Ceiling tiles rest along both sides of a slotted steel runner. We need the piece that holds them up, full length under each of the runner's lower lips. It also carries part of the beam's tension.

Measured sideways from the runner's centre plane:
- The slot mouth ends at 11.1 mm and must stay clear.
- The lip's underside touches this piece only between 15.6 and 16.15 mm, and curves up on both sides. It is joined in the outer curve, over 25 mm in every 125 mm.
- The runner's side wall is at 20.65 mm. Tiles need at least 12 mm beyond it.
- Nothing may pass 40 mm.

Other needs:
- Brackets bolt up flat against the underside.
- Loads: 100 N of tiles on 300 mm, and 9.2 kN of lengthwise tension.
- Indoors, -20 to 60 °C, without rusting.
- 200,000 a year at 300 mm, cut to order; price matters greatly.

A plain flat bar does both jobs. I start it flush with the mouth at 11.1 mm and make it 24 mm wide, so it ends at 35.1 mm. That gives the tiles 14.45 mm beyond the wall and stays inside the 40 mm limit.

The beam's tension settles more than the tiles do. At 3 mm thick the section is 71.8 mm², so 9.2 kN gives 128 MPa, a little over half the yield of S235. The tiles, even with all their weight at the outer edge and only the joined lengths resisting, add under 20 MPa of bending at the wall line.

Edge-rolled flat comes with this section ready made, so the only work is sawing to length. There are no holes, and both faces stay flat for brackets and tiles. Paint keeps the rust off, and the long edges are rounded to 0.5 mm because it pulls thin on a sharp corner.

CAD program (CadQuery, mm):

```python
"""Flange strip. Flat strip along y, its underside on z = 0.

Its middle is on x = 0, which lies 23.1 mm from the runner's centre plane.
"""

import cadquery as cq

LENGTH = 300
STRIP_W = 24
STRIP_T = 3
STRIP_EDGE_R = 0.5  # the rolled long edges

result = (
    cq.Workplane("XY")
    .box(STRIP_W, LENGTH, STRIP_T, centered=(True, True, False))
    .edges("|Y")
    .fillet(STRIP_EDGE_R)
)
```
